At the idler end of a belt slide, a plate must close the 178 x 70 mm base, hold the belt tensioner's two M6 pulling screws and carry two stop blocks and a cover bracket. From the centre line and underside, the base has M6 threads at ±82/57 and ±53/8.5 and 5 mm dowels at ±53/38; the pulling screws lie at ±25/69, the blocks' M6 screws at ±42/88 and ±57/88, and the bracket's M5 screws at ±10/101, while the cover fits over the plate from its lower edge at 89.5 mm up and is 144 mm wide inside, narrowing above 94.7 to 119 mm at its underside, 107 up. M8 square nuts must enter the base's T-slots at ±70, and M5 square nuts its side grooves at heights 8 and 31.5, with the plate fitted; the tensioner pulls inward with 3,100 N, a crash pushes the blocks outward with 6,200 N, and 600 plates are needed a year.

The outline has to follow two neighbours: the base's full width below 70 mm, and the inside of the cover above it. Milling from 6061-T6 plate cuts that shape and all the holes without a tool. Beside the cover's inner walls the plate keeps 0.6 mm of play, and its top supports the cover at 107 mm.

It is 12 mm thick. Heads are sunk 7 mm, so they stay inside the slide's length, and 5 mm of metal remains under them. In a crash each upper base screw takes about 6,200 x 88 / 57 / 2 = 4.8 kN, which shears that 5 mm at roughly 30 MPa.

Two gates, 16 mm wide and 13 mm high, open from the lower edge for the M8 nuts. Four slots of 4.5 x 12.5 mm let the M5 nuts in edge-on. There is also a notch low on each side, into which the upper slots open.

The model, in CadQuery:

```python
"""Idler plate."""

import math
import cadquery as cq

BOTH = (-1, 1)
EDGE = 0.5  # chamfer on the outlines of milled pieces
LEAD_IN = 0.4  # chamfer at seats and dowel holes
CLEAR = {3: 3.4, 4: 4.5, 5: 5.5, 6: 6.6}
COUNTERBORE = {5: 10, 6: 11}
DOWEL_D = 5
DOWEL_SLIP_D = 5.02
DOWEL_DEPTH, DOWEL_PILOT_D, DOWEL_PILOT_DEPTH = 7, 4.8, 8.5
WIDTH = 178
BASE_H = 70
HALF = WIDTH / 2
GROOVE_Z = (8, 31.5)
GROOVE_LIP = 2
GROOVE_DEPTH = 6.5
FOOT_SLOT_Y = 70
PORT_HIGH, PORT_LOW = (82, 57), (53, 8.5)
PORTS = [(s * y, z) for y, z in (PORT_HIGH, PORT_LOW) for s in BOTH]
SEAT_Z = 44
SEAT_T = 12
RAIL_Y = 53
BASE_DOWELS = [(s * RAIL_Y, SEAT_Z - SEAT_T / 2) for s in BOTH]
IDLER_PLATE_T, NECK_Y, NECK_R = 12, 74.5, 5
NOTCH_Z, NOTCH_DEPTH, NOTCH_R = (16, 28), 9, 3.5
GATE_Y, GATE_H = (FOOT_SLOT_Y - 8, FOOT_SLOT_Y + 8), 13  # the way in for the nuts of the T-slots underneath
NUT_GATE_W, NUT_GATE_H = GROOVE_DEPTH - GROOVE_LIP, 12.5  # the way in for the nuts of the side grooves
NUT_GATES = [(s * (HALF - GROOVE_LIP - NUT_GATE_W / 2), z) for s in BOTH for z in GROOVE_Z]
PLATE_CBORE_DEPTH = 7
COVER_TOP, COVER_T, COVER_Y, CROWN_Y, COVER_EAVE_Z, COVER_LIP_Z = 110, 3, 75, 60.5, 96, 89.5
COVER_PLAY = 0.6  # between its sides and the idler plate
COVER_UNDER = COVER_TOP - COVER_T
BRACKET_H = 12
BRACKET_SCREW_Y = 10
BRACKET_SCREWS = [(s * BRACKET_SCREW_Y, COVER_UNDER - BRACKET_H / 2) for s in BOTH]
AXIS_Z = 69
ROOM_Y = 18.5  # half the width inside the tensioner's fork
FORK_W = 63
CHEEK_Y = (FORK_W / 2 + ROOM_Y) / 2
JACK_SCREWS = [(s * CHEEK_Y, AXIS_Z) for s in BOTH]
BUFFER_Z = 88
STOP_SCREW_Y = (-11, 4)
STOP_SCREWS = [(s * (RAIL_Y + y), BUFFER_Z) for s in BOTH for y in STOP_SCREW_Y]


def mirrored(half):
    """The whole outline of a section from the corners of its +Y half, which run from the centre line round to it."""
    return half + [(-y, *rest) for y, *rest in reversed(half) if y]


def cover_inside(gap=0):
    """Corners of the cover's underside, from the lip up to the crown; gap sets them inward."""
    slope = math.atan2(COVER_TOP - COVER_EAVE_Z, COVER_Y - CROWN_Y)
    wall = COVER_T + gap
    eave_z = COVER_EAVE_Z - wall * math.tan((math.pi / 2 - slope) / 2)
    return (COVER_Y - wall, eave_z), (COVER_Y - wall - (COVER_UNDER - eave_z) / math.tan(slope), COVER_UNDER)


IDLER_EAVE, IDLER_CROWN = cover_inside(COVER_PLAY)
IDLER_PLATE_OUTLINE = mirrored([
    (GATE_Y[0], 0), (GATE_Y[0], GATE_H, NOTCH_R), (GATE_Y[1], GATE_H, NOTCH_R), (GATE_Y[1], 0), (HALF, 0),
    (HALF, NOTCH_Z[0]), (HALF - NOTCH_DEPTH, NOTCH_Z[0], NOTCH_R), (HALF - NOTCH_DEPTH, NOTCH_Z[1], NOTCH_R), (HALF, NOTCH_Z[1]),
    (HALF, BASE_H), (NECK_Y, BASE_H, NECK_R), (NECK_Y, COVER_LIP_Z - COVER_T), (IDLER_EAVE[0], COVER_LIP_Z - COVER_PLAY, NOTCH_R), IDLER_EAVE, IDLER_CROWN])

plate = cq.Workplane("YZ").polyline([c[:2] for c in IDLER_PLATE_OUTLINE]).close().extrude(-IDLER_PLATE_T)
for radius in (NOTCH_R, NECK_R):
    spots = [c[:2] for c in IDLER_PLATE_OUTLINE if c[2:] == (radius,)]
    plate = (
        plate.edges("|X")
        .filter(lambda e: any(math.dist((e.Center().y, e.Center().z), p) < 1e-3 for p in spots))
        .fillet(radius)
    )
plate = plate.faces("<X or >X").edges().chamfer(EDGE)

front = cq.Plane.named("YZ")
back = cq.Plane(origin=(-IDLER_PLATE_T, 0, 0), xDir=(0, -1, 0), normal=(-1, 0, 0))

plate = (
    plate.copyWorkplane(cq.Workplane(front))
    .pushPoints(NUT_GATES)
    .slot2D(NUT_GATE_H, NUT_GATE_W, 90)
    .cutBlind(-IDLER_PLATE_T)
    .copyWorkplane(cq.Workplane(back))
    .pushPoints([(-y, z) for y, z in PORTS + JACK_SCREWS + STOP_SCREWS])
    .cboreHole(CLEAR[6], COUNTERBORE[6], PLATE_CBORE_DEPTH)
    .copyWorkplane(cq.Workplane(front))
    .pushPoints(BRACKET_SCREWS)
    .hole(5)
    .copyWorkplane(cq.Workplane(front))
    .pushPoints(BASE_DOWELS)
    .hole(DOWEL_PILOT_D, DOWEL_PILOT_DEPTH)
    .copyWorkplane(cq.Workplane(front))
    .pushPoints(BASE_DOWELS)
    .cskHole(DOWEL_SLIP_D, DOWEL_D + 2 * LEAD_IN, 90, DOWEL_DEPTH)
)

result = plate
```
